- Endless track for one side of a 500 g sumo robot: it carries half the weight and pushes on a smooth painted ring.
- It runs round two equal sprockets with axles 48 mm apart. There is no tensioner.
- Each sprocket has a central disc, 1.5 mm thick and 17.5 mm in radius, with a row of twelve teeth on either side. The rows are staggered by half a pitch. Tooth gaps are 3.9 mm deep, about 5.7 mm wide at the top and 3 mm at the bottom.
- Measured from the disc's middle, there is room for 8.2 mm of width to each side.
- The floor gives it up to 2.7 N of pull, forward or back. It must not jump teeth or walk off while the robot spins on the spot.
- Users change it by hand.
- 8,000 a year.

With no tensioner, the band has to keep itself tight. It is compression moulded in silicone of 70 Shore A, which grips, and stretches enough to go on by hand.

The oval is moulded for axles 46 mm apart. Pulled to 48 mm it stretches by 1.9 %, which gives an estimated 2.7 N in each run. The slack run then stays taut up to 5.4 N of pull, twice what the floor gives.

Inside are two staggered rows of 22 lugs. Their pitch of 9.41 mm grows to 9.59 mm when stretched, which matches twelve teeth at the band's neutral line. Lugs 3 mm high leave 0.9 mm at the bottom of the tooth gaps, and taper from 4.6 to 1.7 mm so that they enter easily. The rows stand 2 mm apart, and the disc running between them stops the band from walking off.

The band is 14.5 mm wide and 2 mm thick, with 176 cross ribs cut by grooves 0.45 mm deep.

The model, in FreeCAD:

```python
"""Track. Ribbed silicone band with two staggered rows of lugs; the sprockets' discs run between the rows."""

import math
import FreeCAD as App
import Part
from FreeCAD import Vector

AXLE_Z = 19.5
WHEELBASE = 48
TRACK_W = 14.5
TRACK_T = 2
TRACK_EDGE_R = 1.2
TRACK_STRETCH = 2  # the sprockets pull its ends this much further apart: 1.9 %, or 2.7 N a run in silicone of 70 Shore A
TRACK_SPAN = WHEELBASE - TRACK_STRETCH
SPROCKET_R = AXLE_Z - TRACK_T
TRACK_PITCH_R = SPROCKET_R + 0.8  # the middle of the band under its ribs
TEETH = 12
LUGS = 22
RUN_LUGS = (LUGS - TEETH) // 2
LUG_H, LUG_BASE, LUG_TIP = 3, 4.6, 1.7
LUG_R, LUG_FOOT_R = 1, 1.3
LUG_INNER, LUG_OUTER, LUG_SLOPE = 1, 6.8, 1.4
RIBS_PER_LUG = 8
GROOVE_DEPTH, GROOVE_TOP, GROOVE_FLOOR = 0.45, 0.6, 0.4

Z = Vector(0, 0, 1)


def prism(points, direction):
    """The closed polygon through the points, extruded."""
    return Part.Face(Part.makePolygon(points + points[:1])).extrude(direction)


def make_slot(radius):
    """A solid as wide as the track, with round ends about the two axles."""
    x, z = TRACK_SPAN / 2, -TRACK_W / 2
    outline = Part.Wire([
        Part.LineSegment(Vector(-x, radius, z), Vector(x, radius, z)).toShape(),
        Part.Arc(Vector(x, radius, z), Vector(x + radius, 0, z), Vector(x, -radius, z)).toShape(),
        Part.LineSegment(Vector(x, -radius, z), Vector(-x, -radius, z)).toShape(),
        Part.Arc(Vector(-x, -radius, z), Vector(-x - radius, 0, z), Vector(-x, radius, z)).toShape(),
    ])
    return Part.Face(outline).extrude(Vector(0, 0, TRACK_W))


def track_place(lugs):
    """A place on the track's inner face, so many lug pitches from the +y side of the sprocket at -x, clockwise seen from +z; y points outward. The pitch is one all round."""
    half_loop = TRACK_SPAN + math.pi * TRACK_PITCH_R
    half, along = divmod((lugs - RUN_LUGS / 2) * 2 * half_loop / LUGS + TRACK_SPAN / 2, half_loop)
    turn = math.degrees(max(along - TRACK_SPAN, 0) / TRACK_PITCH_R)
    return (App.Placement(Vector(), App.Rotation(Z, 180 * half))
            * App.Placement(Vector(min(along, TRACK_SPAN) - TRACK_SPAN / 2, 0, 0), App.Rotation(Z, -turn))
            * App.Placement(Vector(0, SPROCKET_R, 0), App.Rotation()))


def make_lug(side):
    """One lug of the row on that side, hanging from the band's inner face."""
    sunk, foot = TRACK_T / 3, LUG_BASE / 2 + LUG_R
    flank = [(-LUG_BASE / 2, sunk / 6), (-LUG_TIP / 2, -LUG_H), (LUG_TIP / 2, -LUG_H), (LUG_BASE / 2, sunk / 6),
             (foot, sunk / 6), (foot, sunk), (-foot, sunk), (-foot, sunk / 6)]
    lug = prism([Vector(x, y, -LUG_OUTER) for x, y in flank], Vector(0, 0, 2 * LUG_OUTER))
    for half_width, radius in ((LUG_TIP / 2, LUG_R), (LUG_BASE / 2, LUG_FOOT_R)):
        lug = lug.makeFillet(radius, [e for e in lug.Edges if abs(abs(e.CenterOfMass.x) - half_width) < 0.01])
    profile = [(TRACK_T, side * LUG_INNER), (-LUG_H - 1, side * LUG_INNER), (-LUG_H - 1, side * (LUG_OUTER - LUG_SLOPE)),
               (0, side * (LUG_OUTER - 0.1)), (TRACK_T, side * (LUG_OUTER - 0.1))]
    return lug.common(prism([Vector(-LUG_BASE, y, z) for y, z in profile], Vector(2 * LUG_BASE, 0, 0)))


# Its slack run stays taut to 5.4 N of pull, twice what the floor gives a track at 500 g.
outer_lug, inner_lug = make_lug(1), make_lug(-1)
track = make_slot(AXLE_Z)
track = track.makeFillet(TRACK_EDGE_R, [e for e in track.Edges if e.BoundBox.ZLength < 0.01])
track = track.cut(make_slot(SPROCKET_R))

floor, above = TRACK_T - GROOVE_DEPTH, TRACK_T + GROOVE_DEPTH
groove = prism([Vector(-GROOVE_FLOOR / 2, floor, -TRACK_W / 2), Vector(GROOVE_FLOOR / 2, floor, -TRACK_W / 2),
                Vector(GROOVE_TOP - GROOVE_FLOOR / 2, above, -TRACK_W / 2),
                Vector(GROOVE_FLOOR / 2 - GROOVE_TOP, above, -TRACK_W / 2)], Vector(0, 0, TRACK_W))
track = track.cut([groove.transformed(track_place((k + 0.5) / RIBS_PER_LUG).toMatrix())
                   for k in range(LUGS * RIBS_PER_LUG)])

lugs = [outer_lug.transformed(track_place(k + 0.5).toMatrix()) for k in range(LUGS)]
lugs += [inner_lug.transformed(track_place(k).toMatrix()) for k in range(LUGS)]
track = track.fuse(lugs).removeSplitter()

result = track
Part.show(result)
```
